Liquid must not get past a service cover on a disinfectant fogger, and this part seals the joint. The cover is a flat aluminium plate, 250 × 128 mm with 6 mm corners. Behind it, the cabinet's plastic wall has an opening of 226 × 104 mm with 8 mm corners, on the same centre.

Six M3 screws pull the two together, at x = -113, 0 and 113, and z = ±58 from that centre. The short sides have no screw between the corners. The plastic wall is bent hot and is not perfectly flat, and the screws sit in inserts that don't stand a hard pull. There is only splash, no pressure. The cover comes off for service and goes back on. 200 a year.

A wavy wall, weak inserts and 116 mm without a screw ask for something soft and thick. I use closed-cell EPDM sponge, 4 mm thick, squeezed to about 2.6 mm. That 35% takes up the wall's waviness with little pull on the inserts, and closed cells don't soak up disinfectant.

The ring follows plate and opening exactly, so it is 12 mm wide all round. The six screw holes are 3.4 mm, in the middle of the long sides' width, with 4.3 mm of sponge on either side of each.

It is cut from self-adhesive sheet with a steel-rule die, the cheapest tool for a flat shape. The adhesive side goes on the plate, so the seal comes away with the cover and lies in place when it is refitted.

The model, in CadQuery:

```python
"""Plate gasket, lying flat: the origin is the opening's centre, the cover's upright z is y here, and the thickness runs along z."""

import cadquery as cq

CLEAR = {3: 3.4, 4: 4.5, 5: 5.5, 6: 6.6}
SERVICE_Z, SERVICE_W, SERVICE_H, SERVICE_LAP = 478, 226, 104, 12  # the opening in the front wall, by which the basin's leads and hoses are joined
SERVICE_SCREWS = [(x, SERVICE_Z + way * (SERVICE_H + SERVICE_LAP) / 2) for x in (-SERVICE_W / 2, 0, SERVICE_W / 2) for way in (-1, 1)]
GASKET_T = 4


def about(centre, spots):
    return [(centre[0] + x, centre[1] + y) for x, y in spots]


def rounded_plate(width, height, radius):
    return cq.Workplane("XY").rect(width, height).extrude(GASKET_T).edges("|Z").fillet(radius)


SERVICE_PLATE, SERVICE_OPENING = (SERVICE_W + 2 * SERVICE_LAP, SERVICE_H + 2 * SERVICE_LAP, 6), (SERVICE_W, SERVICE_H, 8)

gasket = (
    rounded_plate(*SERVICE_PLATE)
    .cut(rounded_plate(*SERVICE_OPENING))
    .faces(">Z")
    .workplane(origin=(0, 0, 0))
    .pushPoints(about((0, -SERVICE_Z), SERVICE_SCREWS))
    .hole(CLEAR[3])
)

result = gasket
```
